Design the mount on which a robot hand's thumb swings. Datum is the thumb's axis: x along it, y towards the wrist, z out of the palm.

The frame has a slot 9.3 mm wide with its floor at z = -12.4, solid from y = 3.8 to 10.3, and screw holes for M2.5 from behind at x = ±2.3, y = 6.5. The thumb is a fork with an 8.4 mm gap, clear out to 6.3 mm from the axis, on a 4 mm bush. It closes 42° towards -y and needs a stop at both ends. On the bush sit a rope roller, 10.4 mm across and 1.2 wide at x = -0.75, and a 9 mm return spring beside it, towards +x. The 0.8 mm rope comes from a drum at y = -2.2, z = -14.8, and leaves it on the +y side. The drum's barrel is 6.8 mm across, its flanges 8.7 and its bearing's flange 9. The palm cover's opening is 17 mm wide, from y = -13.6 to 7.5, and its -y end is an arch with corners of 8.3 mm radius.

The thumb presses with 15 N at 60 mm; its rope pulls 235 N. Dies can't have slides. Make 3,000 a year.

The piece is a tongue on a foot, with pockets from above and a rope way from below. That suits an A380 die casting whose parting follows the underside. It is nickel-plated first, and then the bush hole is reamed and the threads are tapped in a jig, as plating would tighten them.

The foot is 9.2 mm wide, so the frame's slot takes any twist and the two M2.5 screws only clamp. Their threads are 4.8 mm deep. Beyond the foot, towards -y, the underside steps up to z = -10.1, clear of the drum, and a window 3 mm wide lets the rope through on its slant without touching.

The tongue is 7.5 mm wide at the axis with a nose of 5.9 mm radius. One pocket takes the roller with about 0.2 mm on each side, and the next takes the spring. A sloping face behind the nose is the open stop. Two shoulders, reaching out to x = ±6.4, catch both ears of the fork when the thumb is closed, so the stop load stays even.

The model, in CadQuery:

```python
"""Thumb base."""

import math
import cadquery as cq

DRAFT = 2
LEAN = 9
THUMB_Z = 12.8
THUMB_LEAN = 0.5
THUMB_RANGE = 42
TONGUE_W = 7.6
FORK_GAP = 8.4
TONGUE_R = 5.9
TONGUE_FACE = 163  # where the nose's round ends on its -y side, in degrees from +y
HEEL_ANGLE = 35  # a tongue's radial stop face
SLOT_W = 1.6
NOTCH_X = 2.5
NOTCH_Z = -1.2
POCKET_PLAY = 0.2
LEAD = 0.3
BUSH_D = 4
THUMB_SPRING = (9, 0.5, 4, 115, 0.1)
LEG = 6.4
THUMB_ROLLER = (5.3, -0.75, 7.2)
ROLLER_W = 1.2
ROPE_D = 0.8
INNER_EAR = [(-5.8, -6.4, 6), (8.8, -6.4, 7.5), (8.8, 20), (-8.5, 20), (-8.5, 14.5), (-5.8, 10, 4)]
BLOCK_DRAFT = 0.8
BEVEL = 0.6
HEEL_Y = 6.9
THUMB_BROW, THUMB_BROW_R, THUMB_SLOT_Y = (-12.3, 0), 4.4, -10.3  # top of the bright face, its rounding, end of its slot
THUMB_SHOULDER = (6.4, -9.9)  # the corner of a shoulder beside it; the fork's ears stop on these when the joint is closed
THUMB_SCREW_X = 2.3
THUMB_SCREW_Z = 6.3
THUMB_THREAD = 4.8
THUMB_FOOT_W, THUMB_FOOT_TOP = 9.2, -6.8  # its foot sits in a slot of the frame
THUMB_UNDERSIDE = [(-12.3, -2.3), (-7.1, -2.5), (-6.6, -10.1), (2.1, -10.1), (2.3, -12.4)]
THUMB_BACK = [(7.1, -5.2), (9.6, -7.7), (9.8, -12.4)]


def tan(angle):
    return math.tan(math.radians(angle))


def turned(point, angle, about=(0, 0)):
    """A point of a side view, turned toward the palm and set off from about."""
    c, s = math.cos(math.radians(angle)), math.sin(math.radians(angle))
    return about[0] + point[0] * c - point[1] * s, about[1] + point[0] * s + point[1] * c


def tapped(d, pitch, thread):
    """A blind thread, and the drilled hole under it."""
    drill, depth = d - pitch, thread + 2 * pitch
    return (
        cq.Workplane("XZ")
        .polyline([(0, 0), (d / 2, 0), (d / 2, thread), (drill / 2, thread), (drill / 2, depth), (0, depth + 0.3 * drill)])
        .close()
        .revolve(360, (0, 0), (0, 1))
    )


def spring_pocket(z, spring, front=-9, lean=0, sill=NOTCH_Z):
    """Corners of the room for a return spring in a tongue whose pivot lies at z, with the slot of the fixed leg."""
    r = spring[0] / 2 + POCKET_PLAY
    low, high = (turned((spring[0] / 2, h), lean, (0, z)) for h in (-LEG - 0.4, 9))
    return [(front, z + sill), (-r, z + sill), (-r, z - 1.5), (0.8 - r, z - 3.1), (-2.2, z - r), (low[0] - 1.5, z - r), (low[0] - 1.5, low[1]), low, high, (front, high[1])]


def tongue_profile(pivot_z, lean=0):
    """Corners of a tongue on the palm, from the top of its front face over the nose to the stop face, and the nose's middle."""
    on = lambda r, angle: turned((r, 0), angle, (0, pivot_z))
    stop = HEEL_ANGLE + lean - 1  # the fork's stop face has draft, and meets this one at its edges
    return on(TONGUE_R, TONGUE_FACE), on(TONGUE_R, 90), on(TONGUE_R, stop), on(HEEL_Y / math.cos(math.radians(stop)), stop)


def splayed(corners, z):
    """Counterclockwise corners of a side view, with the upright edges leaning outward above z."""
    points = []
    for before, (y, h), after in zip(corners[-1:] + corners[:-1], corners, corners[1:] + corners[:1]):
        if y == before[0]:
            rise, other = h - before[1], after
        elif y == after[0]:
            rise, other = after[1] - h, before
        else:
            points.append((y, h))
            continue
        slope = math.copysign(tan(BLOCK_DRAFT), rise)
        dy, dh = other[0] - y, other[1] - h
        k = slope * (h - z) / (dy - slope * dh)
        points.append((y + k * dy, h + k * dh))
    return points


def sunk(corners, x0, x1, z):
    """A room that a blade of the upper die forms: true to size at z, and wider above."""
    low, high = -15, 12
    a, b = ((h - z) * tan(BLOCK_DRAFT) for h in (low, high))
    blade = (
        cq.Workplane("XZ")
        .polyline([(x0 - a, low), (x1 + a, low), (x1 + b, high), (x0 - b, high)])
        .close()
        .extrude(20, both=True)
    )
    return cq.Workplane("YZ").polyline(splayed(corners, z)).close().extrude(8, both=True).intersect(blade)


THUMB_TURN = THUMB_LEAN - LEAN  # turns its stop face from HEEL_ANGLE, and its spring's legs from z
THUMB_FOOT = THUMB_UNDERSIDE[-1][1]
THUMB_SCREWS = [(side * THUMB_SCREW_X, THUMB_Z - THUMB_SCREW_Z) for side in (-1, 1)]


def thumb_slab(width, z, top, front=-15):
    """A slice of the thumb base that is width across at z, and narrows upward to top."""
    half = width / 2 + (z - THUMB_FOOT) * tan(BLOCK_DRAFT)
    return (
        cq.Workplane("XY", origin=(0, (front + 12) / 2, THUMB_FOOT))
        .rect(2 * half, 12 - front)
        .extrude(top - THUMB_FOOT, taper=BLOCK_DRAFT)
    )


def thumb_side():
    """A tongue along z, whose -y side runs out into the arch of the cover's opening."""
    dip, nose, root, heel = tongue_profile(0, THUMB_TURN)
    return (
        cq.Workplane("YZ")
        .polyline([root, heel, *THUMB_BACK, *THUMB_UNDERSIDE[::-1], (THUMB_BROW[0] + 0.1, THUMB_BROW[1]), dip])
        .threePointArc(nose, root)
        .close()
        .extrude(8, both=True)
    )


def thumb_shoulders():
    """Their sloping ends lie where the front edges of the fork's ears come to when the joint is closed."""
    (x, y), edge = THUMB_SHOULDER, INNER_EAR[0][0] + FORK_GAP / 2 * tan(DRAFT)
    low, high = (turned((edge, run), THUMB_LEAN + THUMB_RANGE) for run in (3, 5.8))
    ends = (
        cq.Workplane("YZ")
        .polyline([low, high, (-13, -1.2), (-13, -3), (low[0], -3)])
        .close()
        .extrude(8, both=True)
    )
    return (
        cq.Workplane("XY", origin=(0, 0, -3))
        .polyline([(-x, -7.1), (-x, y), (-NOTCH_X, THUMB_BROW[0] + 0.2), (NOTCH_X, THUMB_BROW[0] + 0.2), (x, y), (x, -7.1)])
        .close()
        .extrude(5, taper=DRAFT)
        .intersect(ends)
        .intersect(thumb_side())
    )


def thumb_base_casting():
    r = THUMB_ROLLER[0] + ROPE_D / 2 + POCKET_PLAY
    slot = [(THUMB_SLOT_Y, 8), (THUMB_SLOT_Y + 0.3, -1), (-3, -1.6), (-3, 8)]
    roller = [(-r - 1, 8), (-r - 1, 0.5), (-r, -1), (-r, -4), (-2.2, 0.4 - r), (2.2, 0.4 - r), (r - 0.4, -2.2), (r - 0.4, 8)]
    pocket = spring_pocket(0, THUMB_SPRING, -5.5, THUMB_TURN)
    half = SLOT_W / 2 - 0.05
    front = THUMB_BROW[0] - 0.4
    brow = (
        cq.Sketch()
        .polygon([(5, 12), (-5, 12), (-5, front), (5, front), (5, 12)])
        .vertices("<Y")
        .fillet(THUMB_BROW_R)
    )
    rounded = cq.Workplane("XY", origin=(0, 0, THUMB_FOOT - 1)).placeSketch(brow).extrude(22, taper=BLOCK_DRAFT)
    foot = thumb_side().intersect(thumb_slab(THUMB_FOOT_W, THUMB_FOOT, THUMB_FOOT_TOP, THUMB_UNDERSIDE[-2][0] + 0.3))
    return (
        thumb_side()
        .intersect(thumb_slab(TONGUE_W - 0.1, 0, 8))
        .edges()
        .filter(lambda e: abs(e.Center().x) > NOTCH_X and e.Center().y < 2 and e.Center().z > THUMB_BROW[1] + 0.1)
        .chamfer(BEVEL)
        .intersect(rounded)
        .union(foot)
        .union(thumb_shoulders())
        .cut(sunk(slot, -half, half, -LEG))
        .cut(sunk(pocket, THUMB_ROLLER[1], NOTCH_X, -LEG))
        .cut(sunk(roller, THUMB_ROLLER[1] - ROLLER_W / 2 - POCKET_PLAY, THUMB_ROLLER[1] + ROLLER_W / 2 + POCKET_PLAY, -LEG))
    )


def thumb_rope_way():
    """The window beside the foot, which the rope crosses on a slant without touching it."""
    window = cq.Sketch().rect(3, 6.8).vertices().fillet(1)
    return (
        cq.Workplane("XY", origin=(THUMB_ROLLER[1], -2.3, THUMB_UNDERSIDE[2][1] - 1))
        .placeSketch(window)
        .extrude(7.5, taper=1)
    )


cross_hole = cq.Workplane("YZ").circle(BUSH_D / 2).extrude(10, both=True)
mouth = BUSH_D / 2 + LEAD + 1
lead_in = cq.Workplane(obj=cq.Solid.makeCone(mouth, 0, mouth, cq.Vector(TONGUE_W / 2 + 1, 0, 0), cq.Vector(-1, 0, 0)))

base = thumb_base_casting().cut(thumb_rope_way()).cut(cross_hole).cut(lead_in)
for spot in THUMB_SCREWS:
    base = base.cut(tapped(2.5, 0.45, THUMB_THREAD).translate((*spot, THUMB_FOOT)))

result = base
```
